- Spindle that turns a glass code disc in front of a fixed optical sensor.
- Datum: rear face of the rear bearing (z = 0, plus to the rear).
- Bearings: two, 10 x 19 x 5, at z = -5 to 0 and -11.2 to -6.2. Their inner rings are 12.9 mm outside; the outer rings stand still.
- A coupling hub with a 9.98 mm bore, 6.5 long, sits against the front bearing and ends at z = -17.7.
- The sensor's top is at z = 2; its board comes no nearer to the axis than 14 mm.
- Disc: bore 10.06 mm, 1 mm thick, read from its front face across a 0.4 mm gap. It has to be set true to the axis before it is fixed.
- A circuit board lies at z = 10.
- 2500 rpm, negligible torque, about 100 °C.
- One per encoder, 12,000 a year.

Everything round this spindle is a true diameter or a true shoulder, so it is turned from 303 stainless bar and ground.

One diameter, 10.005 mm, runs from the shoulder to the front end. It gives the bearings a light press and the hub 0.025 mm, and it is ground in one pass. A relief 1.1 mm wide lets the wheel run out at the shoulder.

The shoulder is 12.6 mm across, inside the 12.9 mm inner ring, so it cannot touch the part that stands still. Behind it a 22 mm flange begins 0.7 mm off the bearing and carries the disc at z = 2.4. That sets the 0.4 mm gap over the sensor. At 11 mm radius the flange clears the board by 3 mm.

The disc sits on a 10 mm spigot with 0.06 mm of play. It is shifted within that play until it runs true, then bonded. The spindle ends at z = 4.4.

The part in build123d (millimetres):

```python
"""Encoder shaft, along Z, plus to the rear. The brief's datum, the rear face of the rear bearing, lies at z = BOSS_Z = 13.5 here."""

from build123d import *

LEAD_IN = 0.5
ENCODER_AT = 124
REAR_BEARING, REAR_BEARING_AT = (30, 62, 16), 94  # 6206
SMALL_BEARING = (10, 19, 5)  # 6800
SPACER_L = 1.2
RELIEF_DEPTH = 0.3
STUB_D = 10
STUB_FIT = 0.005
HUB_T = 4.5
HUB_NECK_L = 2
HUB_L = HUB_T + HUB_NECK_L
HUB_AT = REAR_BEARING_AT + REAR_BEARING[2]
SLIDER_WEB = 1.6
SLIDER_FLOAT = 0.85
SPINDLE_Z = HUB_AT + 2 * HUB_L + SLIDER_WEB + 2 * SLIDER_FLOAT - ENCODER_AT
BOSS_Z = SPINDLE_Z + 2 * SMALL_BEARING[2] + SPACER_L
DETECTOR_T = 1
CHIP_H = 1
READ_GAP = 0.4
DISC_Z = BOSS_Z + DETECTOR_T + CHIP_H + READ_GAP
DISC_T = 1
DISC_HUB_D = 22


def half_section(*points):
    """What a revolve about Z turns, from (diameter, z) points."""
    with BuildSketch(Plane.XZ) as section:
        with BuildLine():
            Polyline([(d / 2, z) for d, z in points], close=True)
        make_face()
    return section.sketch


SPINDLE_FROM, SPINDLE_TO, SPINDLE_NECK, DISC_HUB_Z = SPINDLE_Z - HUB_L, DISC_Z + DISC_T + 1, 12.6, BOSS_Z + 0.7
SPINDLE_FRONT = [(STUB_D + STUB_FIT - 2 * LEAD_IN, SPINDLE_FROM), (STUB_D + STUB_FIT, SPINDLE_FROM + LEAD_IN), (STUB_D + STUB_FIT, BOSS_Z), (SPINDLE_NECK, BOSS_Z), (SPINDLE_NECK, DISC_HUB_Z), (DISC_HUB_D, DISC_HUB_Z), (DISC_HUB_D, DISC_Z)]
SPINDLE_REAR = [(STUB_D - 2 * LEAD_IN, SPINDLE_TO), (STUB_D, SPINDLE_TO - LEAD_IN), (STUB_D, DISC_Z), (DISC_HUB_D, DISC_Z)]
SPINDLE_RELIEF = 1.1

with BuildPart() as shaft:
    revolve(half_section((0, SPINDLE_FROM), *SPINDLE_FRONT, *SPINDLE_REAR[-2::-1], (0, SPINDLE_TO)), Axis.Z)
    neck = STUB_D - 2 * RELIEF_DEPTH
    revolve(half_section((neck, BOSS_Z), (SPINDLE_NECK, BOSS_Z), (SPINDLE_NECK, BOSS_Z - SPINDLE_RELIEF), (neck, BOSS_Z - SPINDLE_RELIEF)), Axis.Z, mode=Mode.SUBTRACT)

result = shaft.part
```
